A microscope's user turns this part to bring one of four objectives into the beam. Depths are along its turning axis from the stand's mounting face.
- Ports: four RMS 20.32 x 0.706 mm, seats centred 16 mm deep and 18 mm out, axes leaning 20° inward toward the stand. Objective threads reach 4.2 mm in; bodies are 23 mm across.
- Fixed dish: 55 mm across to 4.5 mm deep, then 48.4 mm to 5.5 mm.
- Balls: 1.5 mm, on a 51.2 mm circle under the 4.5 mm step.
- Stud: 5.95 mm; a washer on its head at 21.1 mm pushes the turret up with 30 N across a 0.6 mm gap.
- Detent: sprung roller, 3 x 3 mm, parallel to the axis, 2.3 mm deep, resting 26.9 mm out, 135° from the working port.
- Objectives weigh about 3 N; turning takes up to 210 N mm.
- 2,000 a year.

Every port must return to the same place, so bearing, detent and seats belong in one solid piece. I turn it from brass C360, mill ports and notches, and chrome it.

A 55.6 mm recess runs round the dish with 0.3 mm of gap. Its floor, 6 mm deep, is the balls' track. The 6 mm bore guides the turret on the stud over 14.5 mm.

The underside is a 20 degree cone, square to the ports. Each port has a 24 mm seat milled into it; neighbours are 18 x √2 = 25.5 mm apart, so the seats stay separate. The thread is 4.8 mm deep, drilled on to 6.2 mm, with a 16 mm hole for the light.

Four vees inside the rim lie midway between the ports. Their root radius of 1 mm is smaller than the roller's 1.5 mm, so the roller rests on both 38 degree flanks without play.

The knurled rim is 61 mm across: 210 / 30.5 = 7 N at the fingers. It starts 0.7 mm below the stand.

The model, in CadQuery:

```python
"""Turret."""

import cadquery as cq
from math import cos, radians, tan

RMS = (20.32, 0.706)
TILT = 20
PORT_R = 18
PORT_DROP = 16
RIM_Z = (-0.7, -9.5)
TURRET_TOP = -6
TURRET_END = -20.5
STUD_D = 6
DETENT_R = 26.9
DETENT_ANGLE = 45
ROLLER_D = 3
NOTCH_ANGLE, NOTCH_ROOT, NOTCH_Z, PORT_FACE = 38, 1, -4.5, 24  # the roller lies on the two flanks of a vee
EDGE = 0.25


def rod(d, length):
    """A round bar or hole along z."""
    return cq.Workplane("XY").circle(d / 2).extrude(length)


def turret_blank():
    """The revolved blank, with its square outside edges broken."""
    bore, lip, rim = STUD_D / 2, 55.6 / 2, 61 / 2
    return (
        cq.Workplane("XZ")
        .polyline([
            (bore, TURRET_TOP - EDGE),
            (bore + EDGE, TURRET_TOP),
            (lip, TURRET_TOP),
            (lip, RIM_Z[0] - EDGE),
            (lip + EDGE, RIM_Z[0]),
            (rim - EDGE, RIM_Z[0]),
            (rim, RIM_Z[0] - EDGE),
            (rim, RIM_Z[1]),
            (58 / 2, -13.4),
            (19 / 2, TURRET_END),
            (bore + EDGE, TURRET_END),
            (bore, TURRET_END + EDGE),
        ])
        .close()
        .revolve(360, (0, 0, 0), (0, 1, 0))
    )


def notch_path():
    """Three corners of a detent's vee."""
    apex = DETENT_R + ROLLER_D / 2 / cos(radians(NOTCH_ANGLE))
    half = (apex - 26.5) / tan(radians(NOTCH_ANGLE))
    return [(26.5, -half), (apex, 0), (26.5, half)]


d, pitch = RMS  # four RMS ports
port = (
    rod(PORT_FACE, -5)
    .union(rod(d, 4.8))
    .union(rod(d - pitch, 6.2))
    .union(rod(16, 16))
    .rotate((0, 0, 0), (1, 0, 0), -TILT)
    .translate((0, -PORT_R, -PORT_DROP))
)

corners = notch_path()
vee = cq.Sketch().polygon(corners + corners[:1]).vertices(">X").fillet(NOTCH_ROOT)
notch = cq.Workplane("XY").placeSketch(vee).extrude(NOTCH_Z)

result = turret_blank()
for k in range(4):
    result = result.cut(port.rotate((0, 0, 0), (0, 0, 1), 90 * k))
for k in range(4):
    result = result.cut(notch.rotate((0, 0, 0), (0, 0, 1), DETENT_ANGLE + 90 * k))
```
